Lower shell of a toy's handset, with its cell bay.

Datum: middle of the underside; z up.

- Top shell meets it at z = 15 on the mirrored outline (19, 29.5), (24, 26.5), (40, 26.5), (51.5, 17), (52.5, -6), (50.5, -8.5), (49.5, -20), (42, -29.5), (25, -29.5), (16, -21.5).
- Circuit board: underside z = 18.4, 1.2 mm thick. Screws 2.3 x 8 mm from below at (±17.5, 21.5), (±38, -20) pass through it into the top shell.
- Two AA cells, axes along x at z = 9.4, y = 7.9 and -6.9.
- Contacts 0.3 mm thick, with side edges turned up to 1.04 mm over the top 3 mm: two 10 mm wide at x = 27.6, with tabs up to the board; one 24.8 mm wide at x = -27.6. They slide in from below and must stay.
- Flush door, 76.6 x 32.8 x 1.4 mm, centred at y = 0.5. Captive screws 2.3 x 8 mm, with a neck of 1.6 x 3.2 mm under the head, at (±33.4, 0.5) in 7.2 mm cups, 3.4 mm deep.
- A fingernail must lift the door. 100,000 a year.

The board, cells and door all stack up from this shell, so it sets their heights in one ABS moulding.

**Bay:** a closed box rises inside the shell, with its roof at z = 16.8 and 1.4 mm thick. That clears the cells and the board above. The ends stand 55.2 mm apart, which leaves about 5 mm for contacts and spring.

**Contacts:** lips across the bay's ends form grooves 1 mm wide that pinch the plates' turned-up edges. Slots in the roof let the tabs through to the board.

**Screws:** four posts end at z = 18.4 and carry the board. Their heads bear on 1.6 mm floors at the ends of deep wells, which leaves 5.2 mm of thread for the top shell. Webs tie two of the posts to the bay.

**Door:** its recess has a 1.6 mm floor round the bay, and a notch at each end lets a fingernail in under the door. Notches 1.4 mm deep, just as the door is thick, would let nothing under its edge, so both go up to z = 2.2. That leaves 0.8 mm under the door for a nail about 0.5 mm thick. They run in as far as the screws' axes, which leaves 1.3 mm from the edge to the door's own cup; the floor beyond still closes the bay. They reach 3 mm out from the edge, where such a nail can lean as low as 34°, and gets about 0.6 mm under the edge before it meets the notch's floor; with 0.8 mm it would stand at 78° or more, too steep to hook under. They are 12 mm wide, for a nail of about 10 mm. The floor rises over them, and so stays 1.6 mm thick.

Outer walls are about 1.8 mm and flare toward the seam, so the shell draws straight out.

CAD program (build123d, mm):

```python
"""Remote bottom."""

import cmath
import math
from build123d import *

WALL = 1.8
DRAFT = 1
RIB_DRAFT = 0.7
FILLET = 0.75
LEAD_IN = 0.3  # the chamfer on pivots and bores
PILOT = 1.85
SCREW_HOLE = 2.5
BOSS = 4.6
WELL = 5.2
CAPTIVE_NECK = (1.6, 3.2)
BOX_EDGE = 2
DOOR_THICK = 1.4
REMOTE = [(19, 29.5), (24, 26.5), (40, 26.5), (51.5, 17), (52.5, -6), (50.5, -8.5), (49.5, -20), (42, -29.5), (25, -29.5), (16, -21.5)]
REMOTE_LEVELS = (15, 18.4, 26.5)  # seam, underside of the board, face
REMOTE_BELLY = (4, 0.6)  # where the side of the bottom shell begins, and how far in
REMOTE_SCREWS = (-17.5 + 21.5j, 17.5 + 21.5j, -38 - 20j, 38 - 20j)
BAY = (-27.8, 27.8, -14.4, 15.4)
BAY_SCREWS = (-33.4 + 0.5j, 33.4 + 0.5j)
CELL_PITCH = 14.8
BAY_ROOF = REMOTE_LEVELS[1] - 1.6
BAY_END, BAY_MIDDLE = BAY[1] - BAY_ROOF * math.tan(math.radians(RIB_DRAFT)), (BAY[2] + BAY[3]) / 2
CONTACT = (10, 0.3)
CONTACT_GROOVE = (1, 1.1)
TAB = 1.4
TAB_AT = 3.45
CONTACT_TABS = [(BAY_END - CONTACT[1] / 2, BAY_MIDDLE + side * CELL_PITCH / 2 - TAB_AT) for side in (1, -1)]
DOOR_SCREW_SUNK, DOOR_CUP = 2, 7.2
DOOR_REACH, NAIL_NOTCH = 10.5, (12, 3, 0.8)  # past the bay; a notch at each end of the door's recess takes a fingernail, and the vestige of the door's gate: its width, its reach past the door and its depth under it


def xy(p):
    return (p.real, p.imag) if isinstance(p, complex) else tuple(p[:2])


def at(p, z=0, turn=0):
    """The place at plan point p and height z, turned about Z."""
    return Pos(*xy(p), z) * Rot(0, 0, turn)


def slope(height, draft):
    return abs(height) * math.tan(math.radians(draft))


def post(p, z0, z1, d, draft=RIB_DRAFT):
    """A boss, pin or hole along Z: d across at z1, and wider toward z0 by the draft."""
    plane = Plane((*xy(p), z0), x_dir=(1, 0, 0), z_dir=(0, 0, z1 - z0))
    return Solid.make_cone(d / 2 + slope(z1 - z0, draft), d / 2, abs(z1 - z0), plane) if draft else Solid.make_cylinder(d / 2, abs(z1 - z0), plane)


def spun(p, *profile):
    """A half section (radius, z) revolved about the upright through p."""
    section = Wire.make_polygon([(r, 0, z) for r, z in ((0, profile[0][1]), *profile, (0, profile[-1][1]))])
    return at(p) * Solid.revolve(Face(section), 360, Axis.Z)


def bore(p, mouth, end, d, draft=0):
    """A hole with a chamfered mouth, d across at its end."""
    wide = d / 2 + slope(end - mouth, draft)
    return spun(p, (wide + LEAD_IN, mouth), (wide, mouth + math.copysign(LEAD_IN, end - mouth)), (d / 2, end))


def pilot(p, mouth, end):
    """The hole for a tapping screw, which comes in at the height mouth."""
    return bore(p, mouth, end, PILOT - 2 * slope(end - mouth, RIB_DRAFT), RIB_DRAFT)


def door_pilot(p, mouth, end):
    """The hole for a captive screw, relieved as far as its neck reaches."""
    relief = mouth + math.copysign(CAPTIVE_NECK[1] - DOOR_THICK, end - mouth)
    return post(p, mouth, relief, SCREW_HOLE, 0) + pilot(p, relief, end)


def ring(corners, z, grow):
    """A closed outline at height z, grown outward. Corners are (x, y) for a sharp outline, or circles (x, y, radius) that it is wrapped round."""
    if sum(a[0] * b[1] - a[1] * b[0] for a, b in zip(corners, [*corners[1:], corners[0]])) < -1e-6:
        corners = corners[::-1]
    centres, count = [complex(*c[:2]) for c in corners], len(corners)
    ways = [centres[(k + 1) % count] - centres[k] for k in range(count)]
    point = lambda p: Vector(*xy(p), z)
    if len(corners[0]) == 2:
        out = [-1j * w / abs(w) for w in ways]
        return Wire.make_polygon([point(c + grow * (out[k] + out[k - 1]) / (1 + (out[k] / out[k - 1]).real)) for k, c in enumerate(centres)])
    radii = [c[2] + grow for c in corners]
    out = [w / abs(w) * cmath.rect(1, -math.acos((radii[k] - radii[(k + 1) % count]) / abs(w))) for k, w in enumerate(ways)]
    edges = []
    for k, (c, r) in enumerate(zip(centres, radii)):
        middle = out[k - 1] * cmath.rect(1, cmath.phase(out[k] / out[k - 1]) % math.tau / 2)
        edges.append(Edge.make_three_point_arc(*(point(c + r * n) for n in (out[k - 1], middle, out[k]))))
        edges.append(Edge.make_line(point(c + r * out[k]), point(centres[(k + 1) % count] + radii[(k + 1) % count] * out[k])))
    return Wire(edges)


def tiers(corners, *levels):
    """A solid through one outline at several levels (z, grown by)."""
    return Solid.make_loft([ring(corners, z, grow) for z, grow in levels], ruled=True)


def slab(corners, z0, z1, draft=DRAFT, grow=0):
    """An outline at z0, extruded to z1 and narrowing that way by the draft."""
    if not draft:
        return Solid.extrude(Face(ring(corners, z0, grow)), (0, 0, z1 - z0))
    return tiers(corners, (z0, grow), (z1, grow - slope(z1 - z0, draft)))


def edges_at(shape, z):
    return ShapeList(edge for edge in shape.edges() if all(abs((edge @ t).Z - z) < 1e-4 for t in (0, 0.5, 1)))


def eased(solid, z, radius=FILLET):
    """A solid, or a room that is to be cut, with its edges at the height z rounded."""
    return solid.fillet(radius, edges_at(solid, z))


def box(x0, x1, y0, y1):
    return [(x0, y0), (x1, y0), (x1, y1), (x0, y1)]


def rounded_box(x0, x1, y0, y1, r):
    return [(x, y, r) for x, y in box(x0 + r, x1 - r, y0 + r, y1 - r)]


def remote_outline():
    return [*REMOTE, *((-x, y) for x, y in REMOTE[::-1])]


def contact_holders():
    """The lips across both ends of the bay, with the grooves behind them that the contacts' edges are pressed into."""
    (wide, deep), half, pitch = CONTACT_GROOVE, CONTACT[0] / 2, CELL_PITCH / 2
    holders = []
    for turn, plates in ((0, [(y - half, y + half) for y in (-pitch, pitch)]), (180, [(-pitch - half, pitch + half)])):
        block = slab(box(BAY_END - wide - 1.1, BAY_END + 0.6, -CELL_PITCH - 0.6, CELL_PITCH + 0.6), BAY_ROOF + 0.5, 6.5, RIB_DRAFT)
        grooves = [slab(box(*plan), BAY_ROOF, 6, -RIB_DRAFT) for a, b in plates for plan in ((BAY_END - wide, BAY_END, a, b), (0, BAY_END, a + deep, b - deep))]
        holders.append(at((0, BAY_MIDDLE), 0, turn) * block.cut(*grooves))
    return holders


def door_outline():
    return rounded_box(BAY[0] - DOOR_REACH, BAY[1] + DOOR_REACH, BAY[2] - 1.5, BAY[3] + 1.5, 2)


seam, board, _ = REMOTE_LEVELS
bay, pad, (notch_wide, notch_out, notch_under) = box(*BAY), DOOR_THICK + 1.6, NAIL_NOTCH
ends, notch_top = (BAY[0] - DOOR_REACH, BAY[1] + DOOR_REACH), DOOR_THICK + notch_under
notch_spans = (ends[0] - notch_out, BAY_SCREWS[0].real), (BAY_SCREWS[1].real, ends[1] + notch_out)  # in under the door as far as its screws
notches = [rounded_box(*span, BAY_MIDDLE - notch_wide / 2, BAY_MIDDLE + notch_wide / 2, 1) for span in notch_spans]
with BuildPart() as block:
    add(slab(bay, 1, board - 0.2, RIB_DRAFT, 1.5))
    fillet(edges_at(block, board - 0.2).filter_by(Axis.X), BOX_EDGE)
    add(slab(box(ends[0] - 1.5, ends[1] + 1.5, BAY[2] - 3, BAY[3] + 3), 1, pad, 0))
    fillet(block.faces().filter_by(Plane.XY).sort_by(Axis.Z)[1].inner_wires()[0].edges(), FILLET)
with BuildPart() as room:
    add(slab(bay, 0, BAY_ROOF, RIB_DRAFT))
    fillet(edges_at(room, BAY_ROOF).filter_by(Axis.X), FILLET)
with BuildPart() as shell:
    add(tiers(remote_outline(), (0, -3.5), (REMOTE_BELLY[0], -REMOTE_BELLY[1]), (seam, 0)))
    add(eased(tiers(remote_outline(), (WALL, -4.4), (4.7, -WALL - 0.6), (seam + 1, -WALL)), WALL), mode=Mode.SUBTRACT)
    add(block.part)
    add([slab(notch, 1, notch_top + 1.6, RIB_DRAFT, 1.5) for notch in notches])  # the floor rises over the notches
    add([boss for p in BAY_SCREWS for boss in (post(p, 1, DOOR_SCREW_SUNK + DOOR_THICK + 1.4, DOOR_CUP + 3), post(p, 1, 11, BOSS))])
    add([post(p, 1, board, WELL + 2.4) for p in REMOTE_SCREWS])
    add([slab(box(p.real - 2.6, p.real + 2.6, BAY[3] + 1, p.imag), 1, board - 0.4, RIB_DRAFT) for p in REMOTE_SCREWS[:2]])  # webs to the bay
    add([room.part, slab(door_outline(), -1, DOOR_THICK, 0, 0.15), *(slab(notch, -1, notch_top) for notch in notches)], mode=Mode.SUBTRACT)
    add(contact_holders())
    add([hole for p in BAY_SCREWS for hole in (post(p, 0, DOOR_SCREW_SUNK + DOOR_THICK, DOOR_CUP + 0.3), door_pilot(p, DOOR_SCREW_SUNK + DOOR_THICK, 11))], mode=Mode.SUBTRACT)
    add([hole for p in REMOTE_SCREWS for hole in (post(p, -1, board - 1.6, WELL), post(p, 0, board + 1, SCREW_HOLE, 0))], mode=Mode.SUBTRACT)
    add([slab(box(BAY_END - CONTACT_GROOVE[0], BAY_END, y - TAB / 2 - 0.3, y + TAB / 2 + 0.3), BAY_ROOF, board, 0) for _, y in CONTACT_TABS], mode=Mode.SUBTRACT)

result = shell.part
```
